- Drives a robot's carriage along a fixed rack.
- Rack: ground, 29 mm wide, normal module 3, 20° pressure angle, right-hand helix of 19.5°, 10 mm pitch along its length. One turn must advance 300 mm.
- Datum: the shoulder of the gearbox shaft. The rack's middle lies 36 mm beyond it, and the rack's pitch line 47.75 mm from the shaft's axis.
- Shaft: 35.02 mm in diameter and 50 mm long from the shoulder. Its key is 10 mm wide, stands 3 mm proud and runs from 4 to 46 mm.
- Force at the teeth: 2.8 kN continuous, 8 kN peak, in both directions, at up to 200 rpm.
- The gearbox bearings must not take pressing force; the part may be heated to 180 °C.
- Oiled rack, abrasive dust.
- One per machine, 40 a year.

At 10 mm pitch, 300 mm a turn means 30 teeth and a 95.5 mm pitch diameter. The rack is right-handed, so the pinion is left-handed.

The teeth are 28 mm wide, just inside the rack's 29 mm. At the 8 kN peak the bending stress is about 8,000 / (28 × 3 × 0.36) = 265 MPa. That and the dust call for a hard surface over a tough core, so it is 16MnCr5, turned, hobbed and case-hardened. The flanks stay unground.

A hub 62 mm across and 22 mm long brings the middle of the teeth to 36 mm from the shoulder and lets the bore use the whole 50 mm of shaft. The key then bears on 42 mm: 382 N m gives 21.8 kN at the shaft's surface, or 173 MPa on the key.

The bore is ground 0.02 mm under 35 mm. The pinion slides on hot and grips when it cools, which also holds it against the helix's 2.8 kN of end thrust.

CAD program (CadQuery, mm):

```python
"""Track pinion."""

import math
import cadquery as cq

LEAD = 0.5  # lead-in chamfer of seats and shaft ends
SHRINK = 0.02  # a gear's bore is so much under size; at 180 C it slides on
BACKLASH = 0.1  # taken off each gear's teeth
KEY_WIDTH, KEY_DEPTH = 10, 3.3  # DIN 6885 for the 35 shaft: width, depth in hub


def polar(r, angle):
    return r * math.cos(math.radians(angle)), r * math.sin(math.radians(angle))


RACK_PITCH = 10
RACK_MODULE = 3
RACK_HELIX = math.degrees(math.acos(RACK_MODULE * math.pi / RACK_PITCH))
PINION_TEETH = 30
PINION_D = PINION_TEETH * RACK_PITCH / math.pi
HUB_D = 62
BORE = 35
Z0, Z1 = 22, 50  # the teeth's ends


def half_tooth(module, teeth, r, helix=0):
    """Half the angle of a 20 degree involute tooth at radius r, in degrees."""
    lean = math.cos(math.radians(helix))
    pitch_r = module * teeth / 2 / lean
    base_r = pitch_r * math.cos(math.atan(math.tan(math.radians(20)) / lean))
    at_pitch, at_r = (math.acos(min(1, base_r / radius)) for radius in (pitch_r, r))
    return math.degrees(math.pi / 2 / teeth - BACKLASH / 2 / pitch_r + math.tan(at_pitch) - at_pitch - math.tan(at_r) + at_r)


def tooth_gap():
    pitch_r = PINION_D / 2
    radii = [pitch_r + RACK_MODULE * h for h in (-1.25, -0.9, -0.5, 0, 0.5, 1.1)]
    twist = -math.degrees((Z1 - Z0) * math.tan(math.radians(RACK_HELIX)) / pitch_r)
    middle = 180 / PINION_TEETH - twist / 2
    near, far = (
        [polar(r, middle + s * (180 / PINION_TEETH - half_tooth(RACK_MODULE, PINION_TEETH, r, RACK_HELIX))) for r in radii]
        for s in (-1, 1)
    )
    return (
        cq.Workplane("XY", origin=(0, 0, Z0))
        .moveTo(*near[0])
        .spline(near[1:], includeCurrent=True)
        .lineTo(*far[-1])
        .spline(far[-2::-1], includeCurrent=True)
        .close()
        .twistExtrude(Z1 - Z0, twist, combine=False)
    )


blank = (
    cq.Workplane("XY")
    .circle(HUB_D / 2)
    .extrude(Z0)
    .faces(">Z")
    .workplane()
    .circle(PINION_D / 2 + RACK_MODULE)
    .extrude(Z1 - Z0)
    .faces(">Z")
    .workplane()
    .hole(BORE - SHRINK)
    .faces("<Z or >Z")
    .edges()
    .chamfer(LEAD)
)

gap = tooth_gap().val()
gaps = cq.Workplane("XY").polarArray(0, 0, 360, PINION_TEETH).eachpoint(lambda loc: gap.moved(loc))
keyway = cq.Workplane("XY").box(BORE / 2 + KEY_DEPTH, KEY_WIDTH, Z1, centered=(False, True, False))

result = blank.cut(gaps).cut(keyway)
```
